- Upper seat for the coil spring that presses a robot's front caster on the deck.
- It stands on a fixed vertical post; take the post's top as datum. The post is 7 mm in diameter there and has an M4 thread in its end, 9 mm deep.
- Spring: 19.5 mm outside, 16.7 mm inside. It stands on a rocker 8 mm below the datum and must be 22 mm long when fitted.
- Round the post, just below the datum, sits a rubber ring 14 mm in diameter and 5 mm high. The rocker strikes it from below, and the cap must back it up.
- Forces: 4 to 13 N from the spring, up to 60 N from the ring.
- Free room: 30 mm in diameter and 30 mm high above the datum.
- 4,000 a year.

Three diameters on one axis call for a turned part, finished and parted off in one chucking. The forces are low, so aluminium 6061 does, and it needs no coating indoors.

The spring's length sets the height: its seat must lie 22 − 8 = 14 mm above the post. A nose of that length stands on the post, topped by a flange 22 mm across and 4 mm thick that covers the whole coil.

The nose is 15.5 mm in diameter. It guides the spring with 0.6 mm of play on each side, and its lower face covers the 14 mm rubber ring completely.

A 4.5 mm bore takes an M4 screw down into the post. With the cap 18 mm high, a 25 mm screw enters the thread by 7 mm. A small chamfer at the nose's lower end lets the spring slip on; the one at the flange only breaks its sharp edge.

The part in build123d (millimetres):

```python
"""Spring cap."""

from build123d import *

CLEAR_M4 = 4.5
POST_TRAVEL = 8
CAP_D = 22
CAP_NOSE_D = 15.5
CAP_T = 4
SPRING_FITTED = 22
CAP_L = SPRING_FITTED - POST_TRAVEL + CAP_T


def outline(corners, plane=Plane.XY):
    """A closed sketch through corners (x, y) or (x, y, radius)."""
    points = [corner[:2] for corner in corners]
    if sum(a[0] * b[1] - a[1] * b[0] for a, b in zip(points, points[1:] + points[:1])) < 0:
        points.reverse()
    with BuildSketch(plane) as sketch:
        Polygon(*points, align=None)
        for x, y, radius in (corner for corner in corners if len(corner) == 3):
            fillet(sketch.vertices().sort_by_distance((x, y, 0))[0], radius)
    return sketch.sketch


def turned(profile):
    """A solid of revolution about z from its half section (r, z)."""
    with BuildPart() as piece:
        revolve(outline(profile, Plane.XZ), Axis.Z)
    return piece.part


bore, nose, flange = CLEAR_M4 / 2, CAP_NOSE_D / 2, CAP_D / 2

result = turned([(bore, 0), (nose - 0.2, 0), (nose, 0.2), (nose, CAP_L - CAP_T), (flange - 0.3, CAP_L - CAP_T), (flange, CAP_L - CAP_T + 0.3), (flange, CAP_L), (bore, CAP_L)])
```
